- Anchors the two ends of a moving loop of lines between an instrument's frame and its drawer, which travels 200 mm. One clamp sits at each end.
- Lines, side by side at 8 mm pitch: two polyurethane air hoses, 4 mm outside and 2.5 mm inside, and two bundles of soft silicone leads that can be shaped into the same space.
- Each end offers a flat seat with two M3 threads 38 apart, centred on the four lines.
- On the drawer, a wall stands 27 from the middle of the clamp.
- The loop pulls with a few newtons at most. Lines must not slip or chafe, and the hoses, at -0.3 to +1 bar, must stay open.
- 600 a year.

The clamp presses lines on a flat seat, so it needs grooves on one side only. Acetal is smooth against hose and silicone, and a bar of 46 x 10 x 7 mm mills quickly.

The four lanes are 4.2 mm wide and 3.8 mm deep. A 4 mm hose is therefore squeezed by 0.2 mm, 5% of its diameter, which grips it and leaves its bore open. Ribs of 3.8 mm keep the lines apart, and 3.2 mm of material bridges the lanes.

The loop flexes against the lanes' mouths each time the drawer moves, and square edges there would chafe hoses and leads. The roof and side edges of every lane are therefore rounded by 1 mm at both ends, which leaves 8 mm of its length at full grip.

Two 3.4 mm holes, 38 mm apart, take the screws outside the outer lanes. The end of the bar stays 4 mm from the drawer's wall.

The model, in FreeCAD:

```python
"""Cable clamp."""

import FreeCAD as App
import Part
from FreeCAD import Vector

SIDES = (-1, 1)
CLEAR = {2: 2.4, 2.5: 2.9, 3: 3.4, 4: 4.5, 5: 5.5, 6: 6.6}  # clearance holes by thread size


def grid(dx, dy, x=0, y=0):
    """The corners of a rectangle about x, y, or a pair of points if one side is 0."""
    return sorted({(x + i * dx / 2, y + j * dy / 2) for i in SIDES for j in SIDES})


LANES = (-12, -4, 4, 12)
CLAMP_W = 46
CLAMP_H = 7
CLAMP_BOLTS = grid(38, 0)
HOSE_D = 4
MOUTH_R = 1  # the moving loop flexes against the lanes' mouths


def box(x0, x1, y0, y1, z0, z1, r=0):
    """A block between limits, its upright corners rounded by r."""
    block = Part.makeBox(x1 - x0, y1 - y0, z1 - z0, Vector(x0, y0, z0))
    if r:
        upright = [e for e in block.Edges if abs(e.Vertexes[0].Z - e.Vertexes[1].Z) > 1e-6]
        block = block.makeFillet(r, upright)
    return block


def slab(length, width, z0, z1, r=0):
    return box(-length / 2, length / 2, -width / 2, width / 2, z0, z1, r)


def holes(d, depth, places, z):
    return [Part.makeCylinder(d / 2, depth, Vector(x, y, z - depth)) for x, y in places]


clamp = slab(CLAMP_W, 10, 0, CLAMP_H, r=2)
for x in LANES:
    clamp = clamp.cut(box(x - 2.1, x + 2.1, -5, 5, 0, HOSE_D - 0.2))
middles = [(e, e.CenterOfMass) for e in clamp.Edges]
mouths = [e for e, m in middles if abs(abs(m.y) - 5) < 1e-6 and 0.1 < m.z < HOSE_D and abs(m.x) < 15]  # roof and sides of each lane, at both ends
clamp = clamp.makeFillet(MOUTH_R, mouths)
for hole in holes(CLEAR[3], CLAMP_H, CLAMP_BOLTS, CLAMP_H):
    clamp = clamp.cut(hole)

result = clamp
Part.show(result)
```
